- Closes the rear of a servo motor; carries the rear bearing, encoder, encoder cover and power socket.
- Datum: seam with the housing, on the axis; z rearwards.
- Housing: bore 169 H7, 5.5 deep; M8 screws at (-48.5, 80.5) and every 90°; 4 mm dowel at (83.5, -47.5), 4 proud.
- Bearing: 62 outside, 16 wide, from z = -2. It must slide, with a wave spring 2.4 high behind it. Shaft tail: 20 across.
- Encoder plate: two M3 at x = ±27.5, z = 28.
- Cover: 70 outside, 64 bore, with a tower 34 wide at x = -12 that reaches y = 42; seat at z = 20, M4 on an 88 circle at 55, 145, 235 and 315°.
- Power socket, facing up: 40 square, M3 on a 32 square, centre at x = 29, z = 21, seat at most 114 above the axis. Its leads need a slack turn 25 across.
- An earth lead ends inside. Keep a place for a second connector at x = -23.
- Leads reach z = 12.5. The coil ends reach z = 8.5, between radii of 51 and 77.
- 900 N across the bearing; IP65; no fan.
- 6,000 a year.

So many seats on one piece, at 6,000 a year, call for a die casting in A380. It parts in its 5 mm plate, and one slide forms the hollows of the power pedestal and of the blank pad beside it.

The spigot is 168.92 mm across, with a groove that squeezes a 1.5 mm O-ring by 23%. Behind the plate a 168 mm drum runs to z = 18. Its inner floor at z = 14 clears the leads by 1.5 mm. Gussets tie the bearing boss to that floor, and 37 fins add surface for cooling.

The bearing pocket is 18.4 mm deep: 16 for the ring and 2.4 for the spring. It is bored to 62 H7 (0 to +0.03 mm). The ring is 62 mm at most and 0.013 mm less at least, so it has 0 to 0.043 mm of play and slides; a pocket with a band to both sides of 62 mm could come out smaller and grip it. The pedestal's top is 101 mm above the axis, which gives the slack turn its height. A blank pad is kept for the second connector. Its hollow is a round recess from above, 14 mm across and 8 mm deep. A hollow open to the rear would let water in at the connector, and a solid pad would be about 14 mm thick, which invites pores. The recess has a floor at least 4 mm thick, so the blank pad is closed. For a version with that connector the pad's top is milled flat, which gives a gasket a rim 3 mm wide, and drilled for the screws; the leads get a hole through the floor into the drum. An M4 boss inside takes the earth lead, so no case screw has to serve as the earth point. Bearing pocket, spigot and seats are machined.

The model, in CadQuery:

```python
"""Rear shield."""

from math import cos, radians, sin, tan
import cadquery as cq

STOCK = 0.5  # left on faces that are machined
DRAFT = 1.2  # hollow of the pedestal
CORE_DRAFT = 2.5  # pockets, ribs and bosses
CAST_R = 1.5
FRAME = 180
FRAME_CLIP_D = 230
FLANGE_T = 20
BACK_RIB_W = 4
BARREL_D, HOUSING_L = 176, 89
RIDGE_IN, RIDGE_OUT, RIDGE_SLOPE, RIDGE_R = 41.5, 55, 15, 2.5
TIE_X = 48.5
TIE_Y = 80.5
TIE_CLEAR = 9
DOWEL = (83.5, -47.5)
DOWEL_LOOSE = 4.2
REAR_SPIGOT = 169
LEAD_IN = 0.6
SPIGOT_L, SPIGOT_WALL, SPIGOT_PLAY = 5, 4.5, 0.08  # the spigot ends 2.5 behind the stator
GLAND_DEPTH = 1.15
GLAND_W = 2
GLAND_Z = 1
SHIELD_Z = FLANGE_T + HOUSING_L
REAR_BEARING, REAR_BEARING_Z = (30, 62, 16), 107  # 6206-2RS
WAVE_ROOM = 2.4
SHIELD_T, SHIELD_PARTING, DRUM_D, DRUM_L, DRUM_WALL = 5, 2.5, 168, 18, 4
FIN_PITCH, FINS_IN_GROUP, FIN_START = 360 / 64, 12, 45
FIN_W, FIN_FOOT, FIN_R, FIN_LEAN, FIN_DRAFT = 3.6, 7.4, 87.8, 3, 2.5
FIN_IN, FIN_H = 58, 2.5  # on the drum's back
PEDESTAL_X, PEDESTAL_W, PEDESTAL_L, PEDESTAL_TOP = 29, 42, 41, 101
PEDESTAL_FOOT, PEDESTAL_WALL = 54, 3.5
PAD_X, PAD_W, PAD_L, PAD_TOP = -23, 26, 24, 90  # blank seat for the brake socket of the braked version
PAD_FOOT = 62
PAD_CORE_D, PAD_CORE_L = 14, 8  # recess from above, whose floor stays at least 4 thick
BLOCK_R = 1.5
BOSS_WALL, LAND_Z, TAIL_HOLE = 5, 20, 22
COVER_PILOT_H, COVER_PILOT_WALL, COVER_PLAY = 4, 3, 0.9
POST_PCD, POST_D, POST_Z = 55, 7, 28  # for the encoder's spring plate
GUSSET_END, INNER_BOSS_Z, INNER_BOSS_D = 56, 5, 8
EARTH_R, EARTH_ANGLE = 46, 12
COVER_D = 70
COVER_WALL = 3
EAR_PCD = 88
EAR_D = 11
EAR_ANGLE = 55
EAR_KEY = 10  # one ear stands so many degrees out of step, so that the cover goes on one way only
TOWER_X, TOWER_W, TOWER_TOP = -12, 34, 42
POWER = dict(flange=40, t=3, screws=32, shell=38.5, bore=33, h=22, rear=27)  # YD32 pattern
POWER_Z = PEDESTAL_L / 2 + STOCK
M3 = dict(d=3, pitch=0.5, clear=3.4, close=3.2, drill=2.5, tapped=7, drilled=8.5)
M4 = dict(d=4, pitch=0.7, clear=4.5, drill=3.3, tapped=7.5, drilled=9)


def polar(r, angle):
    return r * cos(radians(angle)), r * sin(radians(angle))


def ring(d, count, start=0):
    return [polar(d / 2, start + 360 * k / count) for k in range(count)]


def square(side, x=0, y=0):
    return [(x + i * side / 2, y + j * side / 2) for i, j in ((1, 1), (-1, 1), (-1, -1), (1, -1))]


def slope(length, angle=CORE_DRAFT):
    return length * tan(radians(angle))


TIES = [(-TIE_X, TIE_Y), (-TIE_Y, -TIE_X), (TIE_X, -TIE_Y), (TIE_Y, TIE_X)]
EAR_ANGLES = [EAR_ANGLE + 90 * k - EAR_KEY * (k == 3) for k in range(4)]
EARS = [polar(EAR_PCD / 2, angle) for angle in EAR_ANGLES]
POSTS = ring(POST_PCD, 2)
EARTH = polar(EARTH_R, EARTH_ANGLE)


def turned(corners):
    """A round piece about Z from its half section, with corners (r, z) or (r, z, radius)."""
    points = [c[:2] for c in corners]
    sketch = cq.Sketch().polygon([*points, points[0]])
    for u, v, radius in (c for c in corners if len(c) > 2):
        sketch = sketch.vertices(cq.selectors.NearestToPointSelector((u, v, 0))).fillet(radius).reset()
    return cq.Workplane("XZ").placeSketch(sketch).revolve(360, (0, 0, 0), (0, 1, 0))


def hole(d, depth, drill=None, drilled=None):
    """A blind hole from z = 0 down, with the drill's point; a tapped one goes on at the drill's size."""
    drill, drilled = drill or d, drilled or depth
    step = [(drill / 2, -depth), (drill / 2, -drilled)] if drill < d else []
    return turned([(0, 0), (d / 2, 0), (d / 2, -depth), *step, (0, -drilled - 0.3 * drill)]).val()


def tapped(size):
    return hole(size["d"], size["tapped"], size["drill"], size["drilled"])


def pocket(plane, sketch, depth, radius=CAST_R, draft=CORE_DRAFT):
    """A drafted body from a sketch, along its normal, with the far edges rounded."""
    return (
        cq.Workplane(plane)
        .placeSketch(sketch)
        .extrude(depth, taper=draft)
        .faces(cq.selectors.DirectionMinMaxSelector(plane.zDir))
        .edges()
        .fillet(radius)
    )


def level(z):
    return cq.Plane((0, 0, z), (1, 0, 0), (0, 0, 1))


def facing_up(x, y, z):
    return cq.Plane((x, y, z), (1, 0, 0), (0, 1, 0))


def placed(tool, plane, points):
    """Copies of a tool at points of a plane."""
    return cq.Workplane(plane).pushPoints(points).eachpoint(lambda loc: tool.moved(loc), True)


def case_plate(z, height):
    """The barrel's outline with its eight ridges, shared by housing and shield plate."""
    top, foot = FRAME / 2, FRAME / 3
    ridge = (
        cq.Workplane(level(z))
        .polyline([(RIDGE_IN - slope(top - foot, RIDGE_SLOPE), foot), (RIDGE_OUT, foot), (RIDGE_OUT, top), (RIDGE_IN, top)])
        .close()
        .extrude(height)
    )
    ridges = ridge.union(ridge.mirror("YZ"))
    plate = cq.Workplane(level(z)).circle(BARREL_D / 2).extrude(height)
    for k in range(4):
        plate = plate.union(ridges.rotate((0, 0, 0), (0, 0, 1), 90 * k))
    return plate.edges("|Z").filter(lambda e: min(abs(e.Center().x), abs(e.Center().y)) > 1).fillet(RIDGE_R)


def spigot_profile(bore):
    """Radius and distance from the seam along a spigot with its O-ring groove, from the tip to the seam."""
    r, groove = (bore - SPIGOT_PLAY) / 2, bore / 2 - GLAND_DEPTH
    return [(r - LEAD_IN, SPIGOT_L), (r, SPIGOT_L - LEAD_IN), (r, GLAND_Z + GLAND_W), (groove, GLAND_Z + GLAND_W), (groove, GLAND_Z), (r, GLAND_Z), (r, 0)]


SHIELD_ROOM_R = REAR_SPIGOT / 2 - SPIGOT_WALL
SHIELD_FLOOR = DRUM_L - DRUM_WALL
POCKET_MOUTH = REAR_BEARING_Z - SHIELD_Z
POCKET_FLOOR = POCKET_MOUTH + REAR_BEARING[2] + WAVE_ROOM
ROOM_WALL = [(SHIELD_ROOM_R + 0.1, -SPIGOT_L - 1), (SHIELD_ROOM_R - 0.8, SHIELD_FLOOR)]
COVER_PILOT_R = COVER_D / 2 - COVER_WALL - COVER_PLAY / 2


def cover_foot(z, height):
    """The cover's outline with its tower and ears."""
    root = COVER_D / 2 - COVER_WALL
    tower = cq.Workplane(level(z)).center(TOWER_X, TOWER_TOP / 2).rect(TOWER_W, TOWER_TOP).extrude(height)
    foot = (
        cq.Workplane(level(z))
        .circle(COVER_D / 2)
        .extrude(height)
        .union(tower)
        .edges("|Z")
        .filter(lambda e: e.Center().y > 1)
        .fillet(2.5)
    )
    ear = (
        cq.Workplane(level(z))
        .center((root + EAR_PCD / 2) / 2, 0)
        .slot2D(EAR_PCD / 2 - root + EAR_D, EAR_D)
        .extrude(height)
    )
    for angle in EAR_ANGLES:
        foot = foot.union(ear.rotate((0, 0, 0), (0, 0, 1), angle))
    return foot


def fin_flute(z):
    """Section of a fin on the drum: a round crest, and hollow flanks that blend into the drum."""
    rise = z - SHIELD_T + 1
    crest, half, foot = FIN_R - slope(rise, FIN_LEAN + FIN_DRAFT), FIN_W / 2 - slope(rise, FIN_DRAFT), FIN_FOOT / 2 - slope(rise, FIN_DRAFT)
    root, flank = DRUM_D / 2 - slope(rise, FIN_LEAN) - 0.2, polar(half, 60)
    start = cq.Vector(crest - half + flank[0], -flank[1], z)
    end = cq.Vector(crest - half + flank[0], flank[1], z)
    top = cq.Edge.makeThreePointArc(start, cq.Vector(crest, 0, z), end)
    left = cq.Edge.makeTangentArc(end, top.tangentAt(1), cq.Vector(root, foot, z))
    right = cq.Edge.makeTangentArc(start, top.tangentAt(0) * -1, cq.Vector(root, -foot, z))
    base = cq.Wire.makePolygon([cq.Vector(x, y, z) for x, y in ((root, foot), (root - 1, foot), (root - 1, -foot), (root, -foot))])
    return cq.Wire.assembleEdges([top, left, *base.Edges(), right])


def shield_fins():
    """Three groups of fins and a single one between the case screws, along the drum and round its edge; none where pedestal and pad stand."""
    inside, top = DRUM_D / 2 - DRUM_WALL / 2, DRUM_L + FIN_H
    flute = cq.Solid.makeLoft([fin_flute(SHIELD_T - 1), fin_flute(DRUM_L - 0.8)], True)
    fin = (
        cq.Workplane("XY", origin=(FIN_R - 0.4, 0, SHIELD_T - 1))
        .transformed(rotate=(0, -FIN_LEAN, 0))
        .center(-FIN_R / 4, 0)
        .slot2D(FIN_R / 2, FIN_W - 0.2)
        .extrude(DRUM_L, taper=FIN_DRAFT)
        .intersect(turned([(inside, 0), (FIN_R + 1, 0), (FIN_R + 1, DRUM_L - 2), (inside - 4, top), (FIN_IN + FIN_H, top), (FIN_IN - 1, DRUM_L - 1), (inside, DRUM_L - 1)]))
        .union(cq.Workplane(obj=flute))
    )
    angles = [FIN_START + 90 * group + FIN_PITCH * k for group in range(4) for k in range(FINS_IN_GROUP)]
    return cq.Workplane().newObject(
        [fin.val().rotate(cq.Vector(0, 0, 0), cq.Vector(0, 0, 1), a) for a in angles if not FIN_START < a < FIN_START + 90]
    )


def shield_block(x, width, foot, top, length):
    """A drafted block on the shield's rim, from just behind the seam."""
    face = cq.Sketch().rect(width, top - foot).vertices().fillet(BLOCK_R + 1).reset()
    origin = (x, (foot + top) / 2, SHIELD_PARTING)
    root = cq.Workplane("XY", origin=origin).placeSketch(face).extrude(STOCK - SHIELD_PARTING)
    return (
        cq.Workplane("XY", origin=origin)
        .placeSketch(face)
        .extrude(length - SHIELD_PARTING, taper=1)
        .union(root)
        .faces("<Z or >Z")
        .edges()
        .fillet(BLOCK_R)
    )


def pedestal_room():
    """The way for the leads, from the power socket's seat down to the windings"""
    top = PEDESTAL_TOP + 3
    mouth = (
        cq.Sketch()
        .rect(PEDESTAL_L - 2 * PEDESTAL_WALL - 1, PEDESTAL_L - 2 * PEDESTAL_WALL - 1)
        .push(square(POWER["screws"]))
        .rect(INNER_BOSS_D - 1, INNER_BOSS_D - 1, mode="s")
        .reset()
        .vertices()
        .fillet(1.9)
        .reset()
    )
    plane = cq.Plane((PEDESTAL_X, top, POWER_Z), (1, 0, 0), (0, -1, 0))
    return pocket(plane, mouth, top - PEDESTAL_FOOT - PEDESTAL_WALL - 0.5, 0.8, DRAFT)


def shield_casting():
    """The shield as cast, before its fins."""
    drum, tip, boss, seat = DRUM_D / 2, -SPIGOT_L - STOCK, REAR_BEARING[1] / 2 + BOSS_WALL, REAR_BEARING[1] / 2 - STOCK
    land = LAND_Z + STOCK
    pad_room = (
        cq.Sketch()
        .push([(PAD_X, PAD_FOOT + PEDESTAL_WALL + PAD_W / 2)])
        .rect(PAD_W - 2 * PEDESTAL_WALL, PAD_W)
        .reset()
        .circle(SHIELD_ROOM_R - 1.2, mode="i")
        .reset()
        .vertices()
        .fillet(2)
        .reset()
    )
    ends = []
    for z, end, width in ((SHIELD_FLOOR + 1, GUSSET_END, BACK_RIB_W), (1, boss + 1, BACK_RIB_W - 1)):
        corners = [(boss - 2, -width / 2), (end, -width / 2), (end, width / 2), (boss - 2, width / 2)]
        ends.append(cq.Wire.makePolygon([cq.Vector(x, y, z) for x, y in corners], close=True))
    gusset = cq.Workplane(obj=cq.Solid.makeLoft(ends, True))

    shield = case_plate(-STOCK, SHIELD_T + STOCK)
    # Spigot and drum
    shield = shield.union(turned([(0, tip), (REAR_SPIGOT / 2 + STOCK, tip), (REAR_SPIGOT / 2 + STOCK + 0.2, 0), (drum + 0.2, SHIELD_T), (drum - 0.5, DRUM_L, CAST_R), (0, DRUM_L)]))
    shield = shield.union(shield_block(PEDESTAL_X, PEDESTAL_W, PEDESTAL_FOOT, PEDESTAL_TOP + STOCK + slope(PEDESTAL_L, 1), PEDESTAL_L + STOCK))
    shield = shield.union(shield_block(PAD_X, PAD_W, PAD_FOOT, PAD_TOP, PAD_L))
    # Land, pilot and posts under the cover
    shield = shield.union(cover_foot(DRUM_L, land - DRUM_L))
    shield = shield.union(turned([(COVER_PILOT_R - COVER_PILOT_WALL - 0.2, land), (COVER_PILOT_R - COVER_PILOT_WALL, LAND_Z + COVER_PILOT_H), (COVER_PILOT_R + STOCK, LAND_Z + COVER_PILOT_H), (COVER_PILOT_R + STOCK + 0.2, land)]))
    post = cq.Solid.makeCone(POST_D / 2 + 0.4, POST_D / 2, POST_Z - LAND_Z)
    shield = shield.union(placed(post, level(land), POSTS))
    # Room for the coil ends round the bearing boss, with gussets and screw bosses
    shield = shield.cut(turned([(0, ROOM_WALL[0][1]), ROOM_WALL[0], (*ROOM_WALL[1], 2), (boss + 0.4, SHIELD_FLOOR, 2), (boss - 0.4, POCKET_MOUTH - STOCK), (0, POCKET_MOUTH - STOCK)]))
    for k in range(8):
        shield = shield.union(gusset.rotate((0, 0, 0), (0, 0, 1), EAR_ANGLE + 22.5 + 45 * k))
    boss_r, boss_l = INNER_BOSS_D / 2 + 0.3, SHIELD_FLOOR + 1 - INNER_BOSS_Z
    inner_boss = cq.Solid.makeCone(boss_r - slope(boss_l), boss_r, boss_l)
    shield = shield.union(placed(inner_boss, level(INNER_BOSS_Z), [*EARS, EARTH]))
    shield = shield.cut(turned([(0, tip), (seat, tip), (seat - 0.7, POCKET_FLOOR - STOCK, 1), (TAIL_HOLE / 2 - STOCK, POCKET_FLOOR - STOCK), (TAIL_HOLE / 2 - STOCK - 0.3, land), (0, land)]))
    shield = shield.cut(pocket(level(SHIELD_FLOOR - 1), pad_room, PAD_L - PEDESTAL_WALL - SHIELD_FLOOR + 1, 0.8))
    # The pad's recess, cored by the pedestal's slide and closed towards the drum
    pad_core = cq.Solid.makeCone(PAD_CORE_D / 2 - slope(PAD_CORE_L), PAD_CORE_D / 2 + slope(1), PAD_CORE_L + 1)
    shield = shield.cut(placed(pad_core, facing_up(PAD_X, PAD_TOP - PAD_CORE_L, PAD_L / 2), [(0, 0)]))
    return shield.cut(pedestal_room())


out, seat, front = FRAME_CLIP_D, REAR_BEARING[1] / 2, -SPIGOT_L - 2
shield = shield_casting()
# Spigot and seam face
shield = shield.cut(turned([(SHIELD_ROOM_R - 2, front), (SHIELD_ROOM_R - 2, -SPIGOT_L), *[(r, -z) for r, z in spigot_profile(REAR_SPIGOT)], (out, 0), (out, front)]))
# Bearing pocket, 62 H7 so that the ring slides, and the hole for the shaft's tail
shield = shield.cut(turned([(0, front), (seat + 8, front), (seat + 8, POCKET_MOUTH), (seat + LEAD_IN, POCKET_MOUTH), (seat, POCKET_MOUTH + LEAD_IN), (seat, POCKET_FLOOR, 0.4), (TAIL_HOLE / 2, POCKET_FLOOR),
                            (TAIL_HOLE / 2, LAND_Z + 1), (0, LAND_Z + 1)]))
# Land and pilot for the cover, tops of the posts
pilot = cq.Workplane(level(LAND_Z)).circle(COVER_PILOT_R).extrude(COVER_PILOT_H + 1)
shield = shield.cut(cover_foot(LAND_Z, COVER_PILOT_H + 1).cut(pilot))
shield = shield.cut(cq.Workplane(level(POST_Z)).pushPoints(POSTS).circle(POST_D).extrude(2))
shield = shield.cut(placed(tapped(M3), level(POST_Z), POSTS))
shield = shield.cut(placed(tapped(M4), level(LAND_Z), EARS))
# Earth point
shield = shield.cut(placed(tapped(M4), cq.Plane((*EARTH, INNER_BOSS_Z), (1, 0, 0), (0, 0, -1)), [(0, 0)]))
# Seat of the power socket
power_seat = facing_up(PEDESTAL_X, PEDESTAL_TOP, POWER_Z)
shield = shield.cut(cq.Workplane(power_seat).box(2 * PEDESTAL_W, 2 * PEDESTAL_L, 5, centered=(True, True, False)))
shield = shield.cut(placed(tapped(M3), power_seat, square(POWER["screws"])))
shield = shield.cut(cq.Workplane("XY").pushPoints(TIES).circle(TIE_CLEAR / 2).extrude(SHIELD_T + 1))
shield = shield.cut(cq.Workplane("XY").pushPoints([DOWEL]).circle(DOWEL_LOOSE / 2).extrude(SHIELD_T + 1))
shield = shield.union(shield_fins())

result = shield
```
